On top of a lifting cylinder's rod sits a seat in which a crowned pad can tilt. Design the seat.

- Datum: the rod's end face, upward positive.
- Rod: 27.9 mm diameter. Spanner flats begin 4 mm below the end and must stay free.
- A 16 mm shoulder screw stands on the rod's end and passes up through the seat. It must not hinder half a degree of tilt.
- Pad: 60 mm diameter, its crown pointing down with a radius of 80 mm. The crown's lowest point is 5.75 mm up.
- The seat must centre itself on the rod.
- Force: 11 kN in service, up to 20 kN when the relief valve opens.
- 80 pieces a year, for dry and dusty halls.

The tightest place is the rod's end. Round the screw only a ring from 19 to 27.9 mm diameter carries the force, about 330 mm². That makes 33 MPa in service and 60 MPa at the relief setting. With a rubbing hollow on the other side, I choose quenched and tempered 42CrMo4, turned from bar.

The hollow has the crown's 80 mm radius and leaves at least 6.3 mm of steel over the rod. The outside is 60 mm, like the pad. The rim is cut flat where the hollow reaches 56 mm diameter, so there is no sharp edge to chip.

Underneath, a recess of 28.2 mm diameter and 3 mm depth drops over the rod and centres the seat. It ends 1 mm above the spanner flats. The 19 mm bore leaves the screw 1.5 mm of room on each side.

The model, in CadQuery:

```python
"""Pad socket, drawn upside down: z points down, and z = 0 lies 19.75 mm above the rod's end face. Its recess centres it on the rod."""

import math
import cadquery as cq

HEIGHT = 450
PLATE = 6.35
DECK_TUBE = 88.9
DECK_UNDER = HEIGHT - PLATE
DECK_LOW = DECK_UNDER - DECK_TUBE
RAM_ROD = 28
ROD_TOP = 335
PAD_D, PAD_SPHERE, PAD_CROWN, PAD_BORE, PAD_RECESS = 60, 80, 14, 19, 3

PAD_STACK = DECK_LOW - ROD_TOP
PAD_RIM = PAD_CROWN - PAD_SPHERE + math.sqrt(PAD_SPHERE**2 - (PAD_D / 2 - 2) ** 2)

ball = cq.Workplane("XY", origin=(0, 0, PAD_CROWN - PAD_SPHERE)).sphere(PAD_SPHERE)

socket = (
    cq.Workplane("XY", origin=(0, 0, PAD_RIM))
    .circle(PAD_D / 2)
    .extrude(PAD_STACK + PAD_RECESS - PAD_RIM)
    .cut(ball)
    .faces(">Z")
    .workplane(origin=(0, 0, 0))
    .cboreHole(PAD_BORE, RAM_ROD + 0.2, PAD_RECESS)
)

result = socket
```
